This is the lower shell of a toy reacher's head, which joins the shaft to two jaws. Datum: the jaws' pivot axis, x forward, z = 0 the joint plane.

- Both jaws turn 43° about the pivot. Their hubs are 38 mm across and stack up to z = ±13.2. Their bores measure 8.3 mm at z = 0 and widen by 0.5° a side downwards.
- The upper shell has a socket for a pivot post, about 8.1 mm wide, with its floor at z = 14.9. An M3 x 35 screw comes down through it to an M3 nut (5.5 mm across flats, 2.4 mm thick) on this side, and is driven to 0.12 N m.
- The shaft, a 27 x 13 mm oval tube with a 1.4 mm wall, ends at x = −44. It has 4.7 mm holes below and 2.4 mm above at x = −61.3, y = ±8.
- A drive flange 12.5 mm wide, on a yoke 3 mm thick, slides back 9.5 mm from x = −21.
- Upper shell's locating sockets: 4.7 mm wide, 1.8 mm deep, at (−19, ±17.6).
- Tapping screws of 2.2 mm come down through the upper shell: 8 mm long at those sockets, to z = −4.8, and 9.5 mm long at the shaft's holes, to z = −2.
- Pull on the pivot: 150 N. Yearly need: 200,000.

The jaws must stay free with the pivot screw driven tight, and that settles the post. It is moulded with the shell, 8 mm thick, and reaches z = 14.9, the floor of the upper shell's socket. The screw therefore clamps the two ears on the post. The ears' inner faces are at 13.45 mm, which leaves the hubs 0.25 mm a side. At 0.12 N m the screw pulls about 0.12 / (0.2 × 0.003) = 200 N, which shortens the post by 200 × 30 / (41 × 2300) = 0.06 mm, so the hubs stay free. A driver with no torque limit could crush the ABS. Even with all 150 N at mid-length and both ends free to tilt, the bored post sees 150 × 26.9 / 4 / 49 = 21 MPa, fair for ABS.

Injection moulding makes post, ear, cradles and guides in one shot with a straight draw. The wall is 1.2 mm. The nut drops into a hexagon pocket from outside.

Two cradles hold the shaft, and two bosses pass through its lower holes to bear under its upper wall. Ribs 13 mm apart guide the flange. Wells from outside core the screw bosses, so no thick plugs of plastic are left to sink.

The model, in FreeCAD:

```python
"""Head bottom, drawn upside down above the seam at z = 0; the last step mirrors it below."""

import FreeCAD as App
import Part
from FreeCAD import Vector
from math import atan2, cos, degrees, hypot, pi, radians, sin, sqrt, tan

WALL = 1.2
RIB = 1.0  # at its free edge, the thinnest that fills safely
TIE_FOOT = 0.5  # ribs from a boss to a wall end this far above the seam
DRAFT = 1.0
PIN_DRAFT = 0.5  # ribs, pins and bores
RELIEF_DRAFT = 15  # the flanks of low rims, rings and discs
PLAY = 0.25  # between faces that slide
SEAT_PLAY = 0.15  # round pieces that only lie in a seat
END_PLAY = 0.4  # at the ends of pieces that are cut to length
CRUSH = 0.1  # the lands of the shaft's cradles stand this far into it
LEAD_IN = 0.3
SMALLEST_R = 0.6
PIVOT_X = 439
WELL_D, WELL_BOSS_D = 4.4, 6.8
PILOT_D = 1.8
PILOT_BOSS_D = 4.4
SEAT_T = 1.4  # the floor of a well
SPIGOT_H = 1.8  # each pilot boss stands this far over the seam, in a socket of the upper shell
SHAFT_SPIGOT_H = 5.1
SHAFT_SCREW_Y = 8
SHAFT_W, SHAFT_H = 27, 13
SHAFT_WALL = 1.4
SHAFT_TO = 395
HEAD_CRADLE = SHAFT_TO - PIVOT_X - 2
CHANNEL_W, CHANNEL_DEPTH, CHANNEL_FLANK = 10.5, 0.8, 0.7
NECK, BAND = (18.2, 11.9, 6.7), (25, 17.2, 9)
NECK_FROM, NECK_TO, BAND_FROM, BAND_TO = -67, -57, -34, -10.7
HEAD_DRAFT, FACET_R, NECK_EDGE = 1.5, 0.8, 0.6
RIDGES, RIDGE_H, RIDGE_FLANK = [(-32.8, -29.4), (-28.4, -26.2), (-19.2, -17), (-16, -12.6)], 0.8, 0.3  # from, to
SEAM_BEAD_H, SEAM_BEAD_OUT = 1.5, 0.7  # it joins the ridges along each side of the seam
STAR_X, STAR_PITCH, STAR_R, STAR_WAIST, STAR_H = -23, 9.5, 2.9, 0.42, 0.5
EAR_ROOT, EAR_ROOT_HALF, EAR_TIP, EAR_TIP_HALF, EAR_TIP_R = -14.4, 15.8, 12.2, 5.2, 1.5
EAR_UNDER, EAR_TOP, EAR_RIM_W, EAR_RIM_H = 13.45, 17.4, 1.2, 0.5
NECK_SCREW_X = -61.3
NECK_SCREWS = [(NECK_SCREW_X, side * SHAFT_SCREW_Y) for side in (1, -1)]
BAND_SCREWS = [(-19, side * 17.6) for side in (1, -1)]
PLAIN_WELL_SEAT = 8.2  # the plain side has wells too, which core its bosses
POST_D, POST_TOP, THRUST_D = 8, 14.9, 11  # the post is the spacer that the pivot screw is tightened on
PIVOT_HOLE_D = 3.3
NUT_AF = 5.5
NUT_SEAT = 15.2
YOKE_H = 1.5
TAIL_TO = -21
TAIL_HALF = 6.25
SPRING_SEAT = SHAFT_TO - PIVOT_X

ORIGIN, UP = Vector(0, 0, 0), Vector(0, 0, 1)


def lean(height, angle=DRAFT):
    return height * tan(radians(angle))


def post_d(z):
    return POST_D - 2 * lean(z, PIN_DRAFT)


def directions(before, corner, after):
    """The ways into a corner and out of it."""
    come = Vector(corner[0] - before[0], corner[1] - before[1], 0)
    go = Vector(after[0] - corner[0], after[1] - corner[1], 0)
    return come.normalize(), go.normalize()


def rounded(corners, inset=0, smallest=SMALLEST_R):
    """An outline's corners (x, y, radius), which run anticlockwise, moved to the line that lies inset within it."""
    moved = []
    for before, corner, after in zip(corners[-1:] + corners[:-1], corners, corners[1:] + corners[:1]):
        x, y, radius = corner
        come, go = directions(before, corner, after)
        point = Vector(x, y, 0) + UP.cross(come + go) * (inset / (1 + come.dot(go)))
        moved.append((point.x, point.y, radius and max(radius - inset, smallest)))
    return moved


def bends(corners, z):
    """The start, middle, end and centre of the arc at each corner; they coincide where it is sharp."""
    arcs = []
    for before, corner, after in zip(corners[-1:] + corners[:-1], corners, corners[1:] + corners[:1]):
        x, y, radius = corner
        point = Vector(x, y, z)
        if not radius:
            arcs.append((point, point, point, point))
            continue
        come, go = directions(before, corner, after)
        reach = radius * tan(come.getAngle(go) / 2)
        inward = (go - come).normalize()
        centre = point + inward * hypot(radius, reach)
        arcs.append((point - come * reach, centre - inward * radius, point + go * reach, centre))
    return arcs


def outline(arcs):
    """The closed wire through the arcs of its corners."""
    edges = []
    for (start, middle, end, centre), after in zip(arcs, arcs[1:] + arcs[:1]):
        if (end - start).Length > 1e-6:
            edges.append(Part.Arc(start, middle, end).toShape())
        edges.append(Part.LineSegment(end, after[0]).toShape())
    return Part.Wire(edges)


def polygon(points):
    return Part.Face(Part.makePolygon(points + points[:1]))


def rectangle(x0, x1, y0, y1):
    return [(x0, y0, 0), (x1, y0, 0), (x1, y1, 0), (x0, y1, 0)]


def prism(corners, z0, z1, angle=DRAFT):
    """The outline at z0, drafted in towards z1; a negative angle flares it."""
    low = bends(corners, z0)
    high = bends(rounded(corners, lean(z1 - z0, angle), 0), z1)
    # A flat-sided core, notched to the centre of each round corner, and a sector of a cone in each notch
    floor, roof, sectors = [], [], []
    for (start, _, end, centre), (high_start, _, high_end, high_centre) in zip(low, high):
        if (end - start).Length > 1e-6:
            floor += [start, centre, end]
            roof += [high_start, high_centre, high_end]
            turn = degrees((start - centre).getAngle(end - centre))
            sectors.append(polygon([centre, start, high_start, high_centre]).revolve(centre, UP, turn))
        else:
            floor.append(start)
            roof.append(high_start)
    faces = [polygon(floor), polygon(roof)]
    for i in range(len(floor)):
        faces.append(polygon([floor[i - 1], floor[i], roof[i], roof[i - 1]]))
    solid = Part.makeSolid(Part.makeShell(faces))
    for sector in sectors:
        solid = solid.fuse(sector)
    return solid.removeSplitter() if sectors else solid


def rib(x0, x1, y0, y1, z0, z1):
    """A rib that hangs from a shell's roof down to z0."""
    return prism(rectangle(x0, x1, y0, y1), z0, z1, -PIN_DRAFT)


def tie(start, end, top):
    """A rib between two points, which hangs down to its foot."""
    run = Vector(end[0] - start[0], end[1] - start[1], 0)
    solid = rib(0, run.Length, -RIB / 2, RIB / 2, TIE_FOOT, top)
    return solid.rotated(ORIGIN, UP, degrees(atan2(run.y, run.x))).translated(Vector(start[0], start[1], 0))


def turned(*steps):
    """A round feature about z, from its (diameter, z) upwards."""
    points = [Vector(0, 0, steps[0][1]), *[Vector(d / 2, 0, z) for d, z in steps], Vector(0, 0, steps[-1][1])]
    return polygon(points).revolve(ORIGIN, UP, 360)


def peg(d, z0, z1, angle=DRAFT):
    """A drafted cylinder, d across at z0; a negative angle flares it."""
    return turned((d, z0), (d - 2 * lean(z1 - z0, angle), z1))


def screw_well(seat, top):
    """A well from outside, which cores a screw's boss."""
    return peg(WELL_D, seat, top + 1, -PIN_DRAFT)


def add_pilot_bosses(shell, places, top, spigot=SPIGOT_H, inside=None):
    """Plain side: a boss that stands over the seam, cored through to its well for the screw."""
    boss = turned((PILOT_BOSS_D - 2 * LEAD_IN, -spigot), (PILOT_BOSS_D, LEAD_IN - spigot), (PILOT_BOSS_D + 2 * lean(top + spigot, PIN_DRAFT), top))
    pilot = turned((PILOT_D + 2 * LEAD_IN, -spigot), (PILOT_D, LEAD_IN - spigot), (PILOT_D - 2 * lean(top + spigot, PIN_DRAFT), top))
    for x, y in places:
        placed = boss.translated(Vector(x, y, 0))
        if inside:
            placed = placed.common(inside)
        shell = shell.fuse(placed).cut(pilot.translated(Vector(x, y, 0)))
    return shell


def shaft_body(x0, x1, inset=0):
    """A length of the shaft as if it were solid, or what lies this far inside its skin.

    It is a flat oval with a shallow channel along each side."""
    along = Vector(x1 - x0, 0, 0)
    half, r = (SHAFT_W - SHAFT_H) / 2, SHAFT_H / 2 - inset
    oval = Part.Wire([
        Part.LineSegment(Vector(x0, -half, -r), Vector(x0, half, -r)).toShape(),
        Part.Arc(Vector(x0, half, -r), Vector(x0, half + r, 0), Vector(x0, half, r)).toShape(),
        Part.LineSegment(Vector(x0, half, r), Vector(x0, -half, r)).toShape(),
        Part.Arc(Vector(x0, -half, r), Vector(x0, -half - r, 0), Vector(x0, -half, -r)).toShape(),
    ])
    body = Part.Face(oval).extrude(along)
    floor, slip = SHAFT_H / 2 - CHANNEL_DEPTH - inset, inset * tan(atan2(CHANNEL_DEPTH, CHANNEL_FLANK) / 2)
    narrow = CHANNEL_W / 2 + slip
    wide = narrow + 2 * CHANNEL_FLANK
    for side in (1, -1):
        z0, z1 = side * floor, side * (floor + 2 * CHANNEL_DEPTH)
        points = [Vector(x0, -narrow, z0), Vector(x0, narrow, z0), Vector(x0, wide, z1), Vector(x0, -wide, z1)]
        body = body.cut(polygon(points).extrude(along))
    return body


def cradle_opening(x0, x1):
    """It clears the shaft but for four crush lands at 45 degrees, which wedge the round edges as the shells are screwed shut."""
    across = (SHAFT_W - SHAFT_H) / sqrt(2) + SHAFT_H - 2 * CRUSH
    tip = across / sqrt(2)
    points = [Vector(x0, tip, 0), Vector(x0, 0, tip), Vector(x0, -tip, 0), Vector(x0, 0, -tip)]
    lands = polygon(points).extrude(Vector(x1 - x0, 0, 0))
    return shaft_body(x0, x1, -SEAT_PLAY).common(lands)


def head_section(x, size, inset):
    """Half an octagon."""
    half, height, bevel = size
    side, top = half - lean(height - bevel, HEAD_DRAFT), height - inset
    half, side, shoulder = half - inset, side - inset, height - bevel - inset * tan(radians(22.5))
    flank = [(half, 0, 0), (side, shoulder, FACET_R), (side - top + shoulder, top, FACET_R)]
    corners = [*flank, *[(-y, z, r) for y, z, r in flank[::-1]]]
    # This turn takes x to y, y to z and z to x
    return outline(bends(corners, x)).rotated(ORIGIN, Vector(1, 1, 1), 120)


def head_body(inset=0):
    """Neck, taper and ridged band, open at the front; or what lies this far inside their skin."""
    rows = [(NECK_FROM - 1, NECK, inset), (NECK_TO, NECK, inset), (BAND_FROM, BAND, inset)]
    for x0, x1 in [] if inset else RIDGES:
        rows += [(x0, BAND, 0), (x0 + RIDGE_FLANK, BAND, -RIDGE_H), (x1 - RIDGE_FLANK, BAND, -RIDGE_H), (x1, BAND, 0)]
    body = Part.makeLoft([head_section(*row) for row in [*rows, (BAND_TO + 1, BAND, inset)]], True, True)
    # Both ends lean in with the draft
    low, high, y = -1, 20, -30
    ends = polygon([
        Vector(NECK_FROM + inset + lean(low), y, low),
        Vector(BAND_TO - lean(low), y, low),
        Vector(BAND_TO - lean(high), y, high),
        Vector(NECK_FROM + inset + lean(high), y, high),
    ])
    body = body.common(ends.extrude(Vector(0, -2 * y, 0)))
    if not inset:
        end = min(body.Faces, key=lambda face: face.CenterOfMass.x)
        body = body.makeFillet(NECK_EDGE, [edge for edge in end.Edges if edge.CenterOfMass.z > 1])
    return body


def ear_outline(inset=0, root=EAR_ROOT):
    side = [(root, -EAR_ROOT_HALF, 0), (BAND_TO, -EAR_ROOT_HALF, 0), (EAR_TIP, -EAR_TIP_HALF, EAR_TIP_R)]
    return rounded([*side, *[(x, -y, r) for x, y, r in side[::-1]]], inset)


def head_mouth():
    return cradle_opening(NECK_FROM - 1, NECK_FROM + 3)


def head_shell(inside, room):
    roof = BAND[1] - WALL
    guide, stop, bead = TAIL_HALF + PLAY, TAIL_TO + END_PLAY, BAND[0] + SEAM_BEAD_OUT
    shell = head_body()
    shell = shell.fuse(prism(rectangle(RIDGES[0][0] + 1, RIDGES[-1][1] - 1, -bead, bead), 0, SEAM_BEAD_H, HEAD_DRAFT))
    shell = shell.removeSplitter().cut(room).removeSplitter()
    # The ear, a shallow tray with a raised rim
    ear = prism(ear_outline(), EAR_UNDER, EAR_TOP + EAR_RIM_H)
    rim = max(ear.Faces, key=lambda face: face.CenterOfMass.z)
    ear = ear.makeFillet(EAR_RIM_H - 0.1, rim.Edges)
    ear = ear.cut(prism(ear_outline(EAR_RIM_W), EAR_TOP, EAR_TOP + 1, -RELIEF_DRAFT))
    ear = ear.cut(prism(ear_outline(WALL, EAR_ROOT - 3), EAR_UNDER, roof)).removeSplitter()
    shell = shell.fuse(ear).removeSplitter()
    shell = shell.fuse(peg(THRUST_D, EAR_UNDER, roof, -DRAFT)).removeSplitter()
    for k in (-1, 0, 1):
        shell = shell.fuse(star().translated(Vector(STAR_X, k * STAR_PITCH, 0)))
    # The shaft's inner cradle, the yoke's guides, which begin at the shaft's end, and its stop
    cradle = tie((HEAD_CRADLE, -BAND[0]), (HEAD_CRADLE, BAND[0]), BAND[1]).cut(cradle_opening(NECK_FROM, SPRING_SEAT))
    for y in (guide, -guide - RIB):
        cradle = cradle.fuse(rib(HEAD_CRADLE, stop + RIB / 2, y, y + RIB, SHAFT_H / 2 + 2 * PLAY, BAND[1]))
        cradle = cradle.fuse(rib(SPRING_SEAT + END_PLAY, stop + RIB / 2, y, y + RIB, YOKE_H + PLAY, BAND[1]))
    cradle = cradle.fuse(rib(stop, stop + RIB, -guide - RIB, guide + RIB, YOKE_H + PLAY, BAND[1]))
    shell = shell.fuse(cradle.common(inside))
    for x, y in BAND_SCREWS:
        shell = shell.fuse(tie((x, y), (x, 2 * y), BAND[1]).common(inside))
    return shell.cut(head_mouth()).removeSplitter()


def star():
    sections = []
    for z, radius in ((BAND[1], STAR_R), (BAND[1] + STAR_H, 0.6 * STAR_R)):
        points = []
        for k in range(10):
            r = radius * (STAR_WAIST if k % 2 else 1)
            points.append(Vector(r * cos(k * pi / 5), r * sin(k * pi / 5), z))
        sections.append(Part.makePolygon(points + points[:1]))
    return Part.makeLoft(sections, True, True)


def post_bore():
    """The screw's way through the post, and the nut's pocket."""
    bore = peg(PIVOT_HOLE_D, -POST_TOP, NUT_SEAT, -PIN_DRAFT)
    r = (NUT_AF + SEAT_PLAY) / 2 / cos(pi / 6)
    pocket = [(r * cos(k * pi / 3), r * sin(k * pi / 3), 0) for k in range(6)]
    return bore.fuse(prism(pocket, NUT_SEAT, EAR_TOP + 1, -DRAFT))


inside, room, top = head_body(WALL / 2), head_body(WALL), BAND[1] + 1
piece = head_shell(inside, room)
for x, y in BAND_SCREWS + NECK_SCREWS:
    piece = piece.fuse(peg(WELL_BOSS_D, PLAIN_WELL_SEAT - SEAT_T, top, -PIN_DRAFT).translated(Vector(x, y, 0)).common(inside))
piece = add_pilot_bosses(piece, BAND_SCREWS, PLAIN_WELL_SEAT)
# The neck's pilot bosses cross the shaft's bore, with tips shaped to bear under its upper wall
bore = shaft_body(NECK_SCREW_X - WELL_BOSS_D, NECK_SCREW_X + WELL_BOSS_D, SHAFT_WALL)
piece = add_pilot_bosses(piece, NECK_SCREWS, PLAIN_WELL_SEAT, SHAFT_SPIGOT_H, inside.fuse(bore))
for x, y in BAND_SCREWS + NECK_SCREWS:
    piece = piece.cut(screw_well(PLAIN_WELL_SEAT, top).translated(Vector(x, y, 0)))
# The post that both jaws turn on
piece = piece.fuse(turned((post_d(POST_TOP) - 2 * LEAD_IN, -POST_TOP), (post_d(POST_TOP - LEAD_IN), LEAD_IN - POST_TOP), (post_d(-EAR_UNDER), EAR_UNDER)))
piece = piece.cut(post_bore()).removeSplitter()

result = piece.mirror(ORIGIN, UP)
Part.show(result)
```
